- Shield for the rear wall of a bench-top coater's vacuum chamber. It keeps sputtered metal, carbon and argon plasma out of the gauge port and gas inlets, yet lets gas pass. It comes out for scrubbing.
- Datum: x from the room's middle, z from its floor, depth from the rear wall.
- Gauge port: 24 mm, at x -70, z 135. Gas inlets: 3 mm, at x 58 and 86, z 130.
- The wall has M3 threads at x ±76, z 88.
- Shutter bracket: 70 wide, z 98 to 134.
- Shutter finger: turns 95° each way from upright about x 0, z 143; reaches 36 mm, at depth 1.5 to 6.5.
- Roof: radius 115 about z 80. Side walls: x ±100.
- Pump baffle: depth 10, x ±92, up to z 94.
- Shutter arms sweep from depth 11, within x ±94. The other liners begin at depth 15.
- 300 a year.

Three openings must be hidden but not closed, so the shield stands 5 mm off the wall on spacers. Flat on the wall, it would shut the gauge port.

I laser cut it from 0.61 mm stainless steel 304, fold it and polish it, because a smooth, hard surface can be scrubbed clean. Two M3 screws hold it. Their heads end 8.6 mm off the wall, behind the pump baffle at 10 and the shutter arms at 11. The baffle covers them, so shutters and baffle come off before the shield.

The outline follows the roof at radius 112, which leaves 3 mm for gas to pass. The lower edge is at z 80, so baffle and liner overlap by 14 mm.

The finger crosses the sheet's plane, so the middle is cut out 74 mm wide, with a round top of radius 37 about the finger's axis. That clears the bracket by 2 mm a side and the finger's tip by 1 mm. A band 12 mm high above the cut-out joins the two halves. A 7 mm tab on each side folds toward the door.

CAD program (OpenSCAD, mm):

```openscad
// Rear liner. Stands off the rear wall, and keeps coating and plasma out of the gauge and the gas inlets.
// Here z 255 is the room's floor, and y 0 is the sheet's rear face, 5 mm off the wall; the door lies toward -y.

$fn = 96;
eps = 0.01;

SIDES = [-1, 1];  // left, right
CLEAR_3 = 3.4;  // clearance hole

ROOM_H = 195;
FLOOR = 255;
ARCH_R = 115;
ARCH_Z = FLOOR + ROOM_H - ARCH_R;
RIDGE = 482;
LINER_T = 0.61;
REAR_LINER_HALF = 95;
REAR_LINER_TAB = [337, 381];
REAR_LINER_SCREWS = [for (s = SIDES) [s * 76, 343]];
SHUTTER_Z = 363;
FINGER_UP = 35;
FINGER_R = 32;

t = LINER_T;
low = REAR_LINER_TAB[0];
high = REAR_LINER_TAB[1];
clear = FINGER_R + 5;
half = REAR_LINER_HALF - 2 * t;
hub = SHUTTER_Z + FINGER_UP;

function polar(r, angle) = [r * cos(angle), r * sin(angle)];

// A flange of inside radius t, out along x and up along y; the origin is the middle of its outer corner, as if this were sharp.
module fold(width, height, t) {
    centre = [-2 * t, 2 * t];
    steps = 24;
    linear_extrude(width, center = true)
        polygon(concat(
            [[-2 * t - eps, 0]],
            [for (i = [0 : steps]) centre + polar(2 * t, -90 + 90 * i / steps)],
            [[0, height], [-t, height]],
            [for (i = [0 : steps]) centre + polar(t, -90 * i / steps)],
            [[-2 * t - eps, t]]
        ));
}

module sheet() {
    difference() {
        intersection() {
            translate([0, ARCH_Z])
                circle(ARCH_R - 3, $fn = 360);
            translate([-half, low - 2])
                square([2 * half, RIDGE - low + 2]);
        }
        // for bracket and finger
        hull()
            for (s = SIDES)
                translate([0, low + s * (hub - low)])
                    circle(clear);
        for (point = REAR_LINER_SCREWS)
            translate(point)
                circle(d = CLEAR_3);
    }
}

union() {
    rotate([90, 0, 0])
        linear_extrude(t)
            sheet();
    for (side = [0, 1])
        mirror([side, 0, 0])
            translate([REAR_LINER_HALF, 0, (low + high) / 2])
                mirror([0, 1, 0])
                    fold(high - low, 7, t);
}
```
